This hood closes the front of a slope mower over an air-cooled engine, and comes off by hand for service. The datum is the foot of its nose on the centre line. It fits between side walls 584.5 mm apart, whose upper edges follow a radius of 923 mm about a point 484 mm behind and 652 mm below the datum. It may reach back to 385 mm, where the walls' top rails begin. Two round headlights, 84 mm across, look out 63 mm above the datum and 152 mm either side. Ribs along both edges will carry it, and a dust mesh 524 mm wide lies beneath the curve. Apart from brushing twigs and 50 Hz shaking it carries no load. It stands in sun and rain; the yearly number is 600.

Engine cooling and easy lifting shape the hood. Nine openings in the curve, three in the middle and three on each side, give about 410 cm² for air. Their corners are rounded, and all of them lie over the mesh.

The skin is 1.52 mm DC01, which rolls and folds easily. With its openings it weighs about 3.1 kg, light enough for one person. The blank is laser-cut, rolled to a 922 mm radius and then folded once to make the flat nose, about 133 mm high. Rolling needs no form tool, which suits 600 a year.

At 583.7 mm wide it has 0.4 mm to each wall. The skin lies 1 mm below the walls' edges, so they shield its sides. The headlight holes are 86 mm, a millimetre larger all round than the lamps, which stand on the frame and need not line up exactly. The curve ends 377 mm behind the nose, 8 mm ahead of the top rails.

The part in build123d (millimetres):

```python
"""Hood."""

import math
from build123d import *

THIN = 1.52
STOUT = 4.76
THIN_R = 1.6
SIDES = (-1, 1)
BODY_Y = 297  # outer face of a side wall
BAY_Y = BODY_Y - STOUT  # the walls are as thick as the lower track's side load on a 45 degree slope asks
HOOD_Y = BAY_Y - 0.4
NOSE_X = -406
NOSE_Z = 279
HOOD_CENTRE, HOOD_R, HOOD_END_X, HOOD_INSET = (79, -373), 923, -28, 1
LAMP_Y = 152
LAMP_Z = 342
LAMP_D = 84
CENTRE_VENTS = ((68, 29, 68), (92, 120, 161), (114, 212, 252))  # width, and from and to along the hood
SIDE_VENTS = (((82, 29), (169, 86), (169, 119), (82, 76)), ((95, 129), (202, 191), (202, 227), (95, 173)), ((103, 220), (246, 288), (246, 355), (103, 259)))


def polar(r, angle, centre=(0, 0)):
    return centre[0] + r * math.cos(math.radians(angle)), centre[1] + r * math.sin(math.radians(angle))


def outline(*corners):
    """A face from corners (x, y) or (x, y, radius); ("arc", x, y) bends an edge through that point."""
    edges, via, last = [], None, corners[0]
    for corner in (*corners[1:], corners[0]):
        if corner[0] == "arc":
            via = corner[1:]
            continue
        edges.append(Edge.make_three_point_arc(last[:2], via, corner[:2]) if via else Edge.make_line(last[:2], corner[:2]))
        via, last = None, corner
    face = Face(Wire(edges))
    for x, y, radius in (c for c in corners if len(c) == 3 and c[0] != "arc"):
        face = face.fillet_2d(radius, [min(face.vertices(), key=lambda v: math.hypot(v.X - x, v.Y - y))])
    return face if face.normal_at().Z > 0 else -face


def side_view(x=0, z=0, y=0):
    """A plane for sketches in the machine's x and z, for a piece whose origin lies at x, z. It faces -y."""
    return Plane((-x, y, -z), (1, 0, 0), (0, -1, 0))


def end_view(y=0, z=0, x=0):
    """The same for sketches in y and z. It faces +x."""
    return Plane((x, -y, -z), (0, 1, 0), (1, 0, 0))


def hood_angle(x, r):
    return math.degrees(math.acos((x - HOOD_CENTRE[0]) / r))


SKIN_X, SKIN_R = NOSE_X + HOOD_INSET, HOOD_R - HOOD_INSET


def along_hood(run):
    """The angle about the hood's centre, so far up the hood from the nose."""
    return hood_angle(SKIN_X, SKIN_R) - math.degrees(run / SKIN_R)


start, end = along_hood(8), hood_angle(HOOD_END_X, SKIN_R)

def skin(depth, radius):
    x, z = polar(SKIN_R - depth, start, HOOD_CENTRE)
    corner = (SKIN_X + depth, z - (x - SKIN_X - depth) * math.tan(math.radians(start - 90)), radius)
    return [(SKIN_X + depth, NOSE_Z), corner, (x, z), ("arc", *polar(SKIN_R - depth, (start + end) / 2, HOOD_CENTRE)), polar(SKIN_R - depth, end, HOOD_CENTRE)]

vents = [[(-w / 2, a), (w / 2, a), (w / 2, b), (-w / 2, b)] for w, a, b in CENTRE_VENTS] + [[(s * y, run) for y, run in vent] for vent in SIDE_VENTS for s in SIDES]
with BuildPart() as hood:
    extrude(side_view(SKIN_X, NOSE_Z) * outline(*skin(0, THIN_R + THIN), *skin(THIN, THIN_R)[::-1]), HOOD_Y, both=True)
    for vent in vents:
        middle = sum(run for _, run in vent) / 4
        (x, z), (nx, nz) = polar(SKIN_R, along_hood(middle), HOOD_CENTRE), polar(1, along_hood(middle))
        plane = Plane((x - SKIN_X, 0, z - NOSE_Z), (0, -1, 0), (nx, 0, nz))
        extrude(plane * outline(*[(y, run - middle, 6 if abs(y) < 110 else 3) for y, run in vent]), 8, both=True, mode=Mode.SUBTRACT)
    with BuildSketch(end_view(0, NOSE_Z)):
        with Locations(*[(s * LAMP_Y, LAMP_Z) for s in SIDES]):
            Circle(LAMP_D / 2 + 1)
    extrude(amount=THIN, mode=Mode.SUBTRACT)

result = hood.part
```
